The user pushes, presses and pulls a tile cutter's head by a grip on the end of its steel lever. The lever is a rod, 10 mm in diameter, knurled over its last 25 mm, with a 1 mm chamfer at its end, and 317 mm of it stands free of the head. The middle of the palm should be about 270 mm from the head. The hand presses across the rod with up to 250 N, twists it to tighten a thread, and draws it back after each cut, so the grip must neither slide off nor turn. Hands are wet and dusty. Production is 30,000 a year.

Wet hands need a soft surface with some friction, and the grip must hold on the rod without glue or a screw. TPE does both. It is injection moulded between two halves, over a core that forms the bore.

The bore is 9.7 mm for a 10 mm rod, so the grip is stretched on and squeezes the rod along a seat 100 mm long, while the knurl keeps it from turning. That long seat also spreads the 250 N over the rod. The chamfer on the rod starts it.

Outside, the grip is 22 mm in diameter and 106 mm long, room for a whole hand. The outer end is closed, with 6 mm of material over the rod's end, and is rounded almost to a dome for the palm. The inner edge has a 4 mm radius.

The model, in OpenSCAD:

```openscad
// Grip.

$fn = 96;

GRIP_D = 22;
GRIP_L = 106;
GRIP_DEPTH = 100;
GRIP_BORE = 9.7;

TOP_FILLET = GRIP_D / 2 - 1;
BOTTOM_FILLET = 4;

eps = 0.01;

// Quarter arc of radius r about c, counter-clockwise from angle start
function quarter_arc(c, r, start) =
    let (steps = $fn / 4)
    [for (i = [0 : steps])
        let (a = start + 90 * i / steps)
        c + r * [cos(a), sin(a)]];

module grip() {
    difference() {
        rotate_extrude()
            polygon(concat(
                [[0, 0]],
                quarter_arc([GRIP_D / 2 - BOTTOM_FILLET, BOTTOM_FILLET], BOTTOM_FILLET, -90),
                quarter_arc([GRIP_D / 2 - TOP_FILLET, GRIP_L - TOP_FILLET], TOP_FILLET, 0),
                [[0, GRIP_L]]
            ));

        translate([0, 0, -eps])
            cylinder(d = GRIP_BORE, h = GRIP_DEPTH + eps);
    }
}

grip();
```
